Three chuck jaws must move radially together, 6 mm for each turn of this ring, and stay put when the torque is gone. It runs on a 38.98 mm hub inside a 71 mm cavity; measured forward from the pinions' axes, the cavity's floor is at 19 mm and a rear stop, 39.9 to 44.4 mm across, at 8.4 mm. The jaws' teeth hang from 19.5 down to 16.5 mm, are 2.8 mm thick and 6 mm apart, and have flank radii of 19.5 mm outside and 36 mm inside. Bevel pinions with 9 teeth of module 2.25, lying 23.5 to 35 mm from the axis, drive it at 32:9 with up to 178 N m. It works in oil with some fine chips. The shop has no gear-cutting machines and can grind only flat and round faces; it will make 5,000 a year.

The front carries an Archimedean ridge of 6 mm pitch, the back 32 bevel teeth. At the ridge's start, 21.5 mm from the axis, the lead is 2.5°, well under a friction angle of 6.8°, so the jaws cannot drive the ring back.

The ridge is 2.8 mm wide and 3 mm high, which leaves a 3.2 mm groove for the 2.8 mm jaw teeth. It has just over two full turns, all that fits between the jaws' flank radii. Over the last 30° its inner flank swings outward to pick up a jaw. Roots have a 0.5 mm radius.

Without gear machines, each tooth space is a plain vee with a round root, cut by a 60° cutter. At the rim 3.3 mm of steel remains between these roots and the spiral groove.

I choose a forged ring of 20MnCr5, case-hardened. The spiral stays as hardened, so the ring is held by it while the bore is ground, which keeps the two concentric.

The part in CadQuery (millimetres):

```python
"""Scroll. Turns on the hub; its spiral is flat enough to lock itself, so the grip holds without the key."""

from math import asin, atan, cos, hypot, pi, radians, sin, tan
import cadquery as cq

CAVITY_Z = 40
RUN_PLAY = 0.04
MODULE, PINION_TEETH, SCROLL_TEETH = 2.25, 9, 32  # milled, so coarse enough for the smallest cutter
SCROLL_ADDENDUM = 0.85
SCROLL_SPACE = 1.7
VEE_ANGLE, PRESSURE_ANGLE, ROOT_R = 60, 32, 0.75  # the flat flanks that a vee cutter leaves on the scroll
TOE = 23.5
CONE = MODULE * hypot(PINION_TEETH, SCROLL_TEETH) / 2
PINION_Z = 21
SCROLL_D, SCROLL_BORE, SCROLL_BACK, SCROLL_CHAMFER = 70.5, 39, 8.5, 0.4
SCROLL_FRONT = CAVITY_Z - PINION_Z - RUN_PLAY
PITCH, RIDGE_W, RIDGE_H, ROOT_FILLET = 6, 2.8, 3, 0.5  # the shop cannot grind a spiral, so it and the jaws' teeth stay as hardened
RIDGE_START, RIDGE_SWEEP, ARC_STEP = 21.5, 750, 30  # just over two turns at full width, so that two teeth carry each jaw
RIDGE_END, LEAD_RISE = RIDGE_SWEEP + ARC_STEP, 1.7  # over the last arc the inner flank swings out to the rim, to pick up the jaws


def polar(r, angle):
    return r * cos(radians(angle)), r * sin(radians(angle))


def cone_angle(teeth, height=0):
    """Half angle of the cone that lies so many modules above a bevel gear's pitch cone."""
    return asin(MODULE * teeth / 2 / CONE) + atan(height * MODULE / CONE)


def scroll_vee():
    """The slope of the line in which the two flanks of a scroll's tooth space meet, and half the angle between them."""
    depth = SCROLL_SPACE / 2 / tan(radians(PRESSURE_ANGLE))
    slope = pi / 2 - cone_angle(SCROLL_TEETH, -depth)
    return slope, asin(sin(radians(VEE_ANGLE / 2)) / cos(slope))


def spiral(offset, angle):
    """A point so far outside the middle of the scroll's ridge."""
    return polar(RIDGE_START + offset + PITCH * angle / 360, angle)


LEAD_IN = [spiral(LEAD_RISE * k ** 2 - RIDGE_W / 2, RIDGE_SWEEP + ARC_STEP * k) for k in (0, 0.5, 1)]

bore, r, c, floor = SCROLL_BORE / 2, SCROLL_D / 2, SCROLL_CHAMFER, SCROLL_FRONT - RIDGE_H
tip = 1 / tan(cone_angle(SCROLL_TEETH, SCROLL_ADDENDUM))
slope, half = scroll_vee()
scroll = (
    cq.Workplane("XZ")
    .polyline([(bore, SCROLL_BACK + c), (bore + c, SCROLL_BACK), (TOE, SCROLL_BACK), (TOE, TOE * tip), (r, r * tip),
               (r, SCROLL_FRONT), (bore + c, SCROLL_FRONT), (bore + c, floor), (bore, floor - c)])
    .close()
    .revolve(360, (0, 0, 0), (0, 1, 0))
)

# An Archimedean ridge with rounded roots is left standing on the front
ridge = (
    cq.Workplane("XY", origin=(0, 0, floor))
    .moveTo(*spiral(RIDGE_W / 2, 0))
    .lineTo(*spiral(-RIDGE_W / 2, 0))
)
for angle in range(0, RIDGE_SWEEP, ARC_STEP):
    ridge = ridge.threePointArc(spiral(-RIDGE_W / 2, angle + ARC_STEP / 2), spiral(-RIDGE_W / 2, angle + ARC_STEP))
ridge = ridge.threePointArc(LEAD_IN[1], LEAD_IN[2]).lineTo(*spiral(RIDGE_W / 2, RIDGE_END))
for angle in range(RIDGE_END, 0, -ARC_STEP):
    ridge = ridge.threePointArc(spiral(RIDGE_W / 2, angle - ARC_STEP / 2), spiral(RIDGE_W / 2, angle - ARC_STEP))
ridge = ridge.close().extrude(RIDGE_H)

groove = cq.Workplane("XY", origin=(0, 0, floor)).circle(r + PITCH).extrude(RIDGE_H).cut(ridge)
ridge_root = groove.faces("<Z").val().innerWires()[0].Edges()
scroll = scroll.cut(groove.newObject(ridge_root).fillet(ROOT_FILLET))

# Bevel teeth on the back: each space is a vee with a half-round root
root, mouth = ROOT_R / tan(half), 3 * MODULE
space = (
    cq.Workplane(cq.Plane((0, 0, 0), (0, 1, 0), (cos(slope), 0, sin(slope))))
    .workplane(offset=TOE)
    .moveTo(ROOT_R, -root)
    .threePointArc((0, ROOT_R - root), (-ROOT_R, -root))
    .lineTo(-mouth * tan(half), -mouth)
    .lineTo(mouth * tan(half), -mouth)
    .close()
    .extrude(r - bore)
)
for k in range(SCROLL_TEETH):
    scroll = scroll.cut(space.rotate((0, 0, 0), (0, 0, 1), 360 * k / SCROLL_TEETH))

result = scroll
```
